Halfway along a robot arm's extension drive, a short shaft passes torque from one chain to the next. It turns in two ball bearings with hexagonal bores, 12.7 mm across flats, whose outer faces are 44.6 mm apart. Beyond the inner bearing sit two sprockets with the same bore and 12.7 mm long hubs, side by side against its inner ring. Their chains pull with up to 250 N on the nearer and 275 N on the farther, and 6.1 N m passes between them at about 470 rpm. Everything must be held endways by an 18 mm washer at each end, without loading the balls sideways. Two shafts a year.

Every bore is the same hexagon, so plain hex bar does the whole job: torque needs no keys, and nothing has to be turned down.

The sprockets overhang the inner bearing. With both pulls taken as if in line, its middle sees 250 × 10.3 + 275 × 23 = 8,900 N mm. On the hexagon's 213 mm³ that is 42 MPa, little for 7075-T6, so steel would only add weight.

Length is the choice that matters. Bearings and hubs stack up to 44.6 + 25.4 = 70.0 mm; the shaft is 70.7 mm. Its end washers therefore seat on the shaft and leave 0.7 mm of float. On a shorter one the end screws would squeeze the stack and pull the inner rings against the balls.

The bar is sawn, faced and chamfered, and tapped M6, 14 mm deep, in both ends. The drilled hole ends before the loaded section under the bearing.

The model, in CadQuery:

```python
"""Extension jackshaft."""

import math
import cadquery as cq

TUBE = 25.4
HEX = 12.7
BEARING_FLANGE = 1.6
PITCH = {3: 0.5, 4: 0.7, 5: 0.8, 6: 1, 8: 1.25}
END_TAP = 14
CHAIN_25 = dict(size="25", kg_per_m=0.14, pitch=6.35, roller=3.3, inside=3.2, wide=7.9, plate=5.8, waist=5.8, tooth=2.8, hub=12.7)  # ANSI 25
TOWER_Y = 100  # from the robot's middle plane to the middle of the upright tube that carries both bearings
TOWER_IN, TOWER_OUT = TOWER_Y - TUBE / 2, TOWER_Y + TUBE / 2
BLOCK_T = 8
BLOCK_OUT = TOWER_OUT + BLOCK_T
BEARING_IN, BEARING_OUT = TOWER_IN - BLOCK_T - BEARING_FLANGE, BLOCK_OUT + BEARING_FLANGE
END_FLOAT = 0.7  # the shaft is so much longer than its stack, so that its end screws don't pull through the balls
SHAFT_OUT = BEARING_OUT + END_FLOAT
IDLE_SHAFT_L = SHAFT_OUT - BEARING_IN + 2 * CHAIN_25["hub"]


def tap(body, end, d, depth):
    """Blind tapped holes, drilled three pitches past the thread."""
    body = body.faces(end).workplane(origin=(0, 0, 0)).hole(d, depth)
    return body.faces(end).workplane(origin=(0, 0, 0)).hole(d - PITCH[d], depth + 3 * PITCH[d])


def turned(*section):
    """A body of revolution about z, from its half section (radius, z)."""
    return cq.Workplane("XZ").polyline(section).close().revolve(360, (0, 0, 0), (0, 1, 0))


length = IDLE_SHAFT_L
thread = 6

r, corner = HEX / 2 - 0.2, HEX / math.sqrt(3) + 0.2
shaft = (
    cq.Workplane("XY")
    .polygon(6, 2 * HEX / math.sqrt(3))
    .extrude(length)
    .intersect(turned((0, 0), (r, 0), (corner, corner - r), (corner, length - corner + r), (r, length), (0, length)))
)
for end in (">Z", "<Z"):
    shaft = tap(shaft, end, thread, END_TAP)

result = shaft
```
